- Opens and shuts the air supply of an aquarium filter; worked under water with a fingernail.
- Datum: axis of the air passage, x toward the airline port, z up from the recess's floor.
- Recess: 12.4 mm wide, round end at x −18.5. The domed cover's top is about 10 mm above the floor.
- Passage: 1.8 mm hole at x 0, in the floor of an open round seat 5.6 mm across and 1.05 mm deep, which holds a 2.5 × 1.5 mm O-ring.
- Port: fills the recess from x −5.7 onward. A channel under it, 7.7 mm wide and 1.2 mm high, runs to x 3.0. The air comes down through a 2.8 mm hole in the channel's roof, at x 0. A gate mark up to 0.5 mm proud sits on its end face, below z 2.7, at y −3.7 to −6.
- Downstream, a 0.7 mm jet limits the air. The opening must be larger than that.
- Must stay where it is put.
- 60,000 a year.

Acetal slides on plastic without grease, and the part moulds in a straight pull.

The body is 12.0 mm wide, with 0.2 mm each side at the floor. It ends at x −16.5, which leaves 2 mm of travel before the recess's end.

A tongue, 7.4 × 1.1 mm, runs into the port's channel. Shut, it reaches 2.8 mm past the passage's axis and covers the O-ring's crest, which lies at 2.0 mm. The port holds it down, so the ring is squeezed from 1.5 to 1.15 mm, or 23%. That both seals and brakes. Open, the tongue ends at 0.8 mm and frees about 0.6 mm², against 0.38 mm² in the jet. A 0.3 mm bevel lets it ride back up onto the ring.

A groove beside the port takes the nail for opening, and a notch 1.2 mm deep at the tip for shutting. The body is cored to walls of about 1.4 mm. A relief beside the tongue clears the port's gate mark.

The model, in OpenSCAD:

```openscad
// Air slider. x and y are the brief's; z is counted from the filter's foot, so the recess's floor lies at 211.3.

$fn = 96;

HEIGHT = 230;
DRAFT = 0.6;
GATE_ROOM = 0.5; // for the vestige of a gate on a face that fits
DOME_X = -12;
DOME_TOP = 223.7;
DOME_R = 280;
SNUG = 0.05;
AIR_AT = [31, 6.7];
AIR_ANGLE = 25;
AIR_W = 12.4;
AIR_TIP = -18.5;
AIR_SPLIT = -5.7;
AIR_STROKE = 2;
NAIL_R = 3.8;
NAIL_DEPTH = 1.2;
AIR_FLOOR = 211.3;
TONGUE_W = 7.4;
TONGUE_T = 1.1;
TONGUE_END = 2.8;
TONGUE_LEAD = 0.3;
TONGUE_CHAMFER = 1.2;
EPS = 0.01;

// Square at x0 and round at x1, to the left of it
module arch(width, x0, x1) {
    r = width / 2;
    polygon([
        [x0, -r],
        [x0, r],
        for (a = [90 : 360 / $fn : 270]) [x1 + r + r * cos(a), r * sin(a)]
    ]);
}

// Raises a convex outline from the slider's floor and narrows it by the draft;
// a cutter starts a little under the floor
module drafted(height, under = 0) {
    translate([0, 0, AIR_FLOOR])
        hull() {
            translate([0, 0, -under])
                linear_extrude(EPS) children();
            translate([0, 0, height - EPS])
                linear_extrude(EPS) offset(delta = -height * tan(DRAFT)) children();
        }
}

// The cap of the dome's sphere, in the slider's frame, solid to below the floor
module dome(depth = 0) {
    r = DOME_R - depth;
    centre_z = DOME_TOP - DOME_R;
    bottom = AIR_FLOOR - 1 - centre_z;
    spread = 12;
    rotate(-AIR_ANGLE)
        translate([DOME_X - AIR_AT[0], -AIR_AT[1], centre_z])
            rotate_extrude($fn = 192)
                polygon([
                    [0, bottom],
                    [r * sin(spread), bottom],
                    for (a = [spread : -0.5 : 0]) [r * sin(a), r * cos(a)]
                ]);
}

module slider_hollow() {
    intersection() {
        drafted(HEIGHT - AIR_FLOOR, under = EPS)
            arch(AIR_W - 3.2, AIR_SPLIT - 2, AIR_TIP + AIR_STROKE + 2.6);
        dome(1.8);
    }
}

// Beside the tongue's root; it clears the port's gate
module slider_relief() {
    drafted(2.7, under = EPS)
        translate([AIR_SPLIT - GATE_ROOM - SNUG, -TONGUE_W / 2])
            mirror([0, 1])
                square([3, 4]);
}

module nail_notch() {
    height = HEIGHT - AIR_FLOOR;
    translate([AIR_TIP + AIR_STROKE + NAIL_DEPTH - NAIL_R, 0, AIR_FLOOR - EPS])
        cylinder(h = height + EPS, r1 = NAIL_R, r2 = NAIL_R + height * tan(DRAFT));
}

// A nail in this groove opens it, and one in the notch at its tip shuts it
module groove() {
    difference() {
        translate([AIR_SPLIT - 1, -AIR_W, AIR_FLOOR])
            cube([2, 2 * AIR_W, HEIGHT - AIR_FLOOR]);
        dome(1.3);
    }
}

// A gate tongue whose bevel rides up on the O-ring
module tongue() {
    root = AIR_SPLIT - 1;
    w = TONGUE_W / 2;
    translate([0, 0, AIR_FLOOR])
        difference() {
            linear_extrude(TONGUE_T)
                polygon([
                    [root, -w],
                    [TONGUE_END - TONGUE_CHAMFER, -w],
                    [TONGUE_END, -w + TONGUE_CHAMFER],
                    [TONGUE_END, w - TONGUE_CHAMFER],
                    [TONGUE_END - TONGUE_CHAMFER, w],
                    [root, w]
                ]);
            rotate([90, 0, 0])
                linear_extrude(TONGUE_W + 2, center = true)
                    polygon([
                        [TONGUE_END - TONGUE_LEAD - EPS, -EPS],
                        [TONGUE_END + EPS, -EPS],
                        [TONGUE_END + EPS, TONGUE_LEAD + EPS]
                    ]);
        }
}

module air_slider() {
    difference() {
        intersection() {
            drafted(HEIGHT - AIR_FLOOR)
                arch(AIR_W - 0.4, AIR_SPLIT, AIR_TIP + AIR_STROKE);
            dome(0.3);
        }
        nail_notch();
        groove();

        // Cored from below
        slider_hollow();
        slider_relief();
    }
    tongue();
}

air_slider();
```
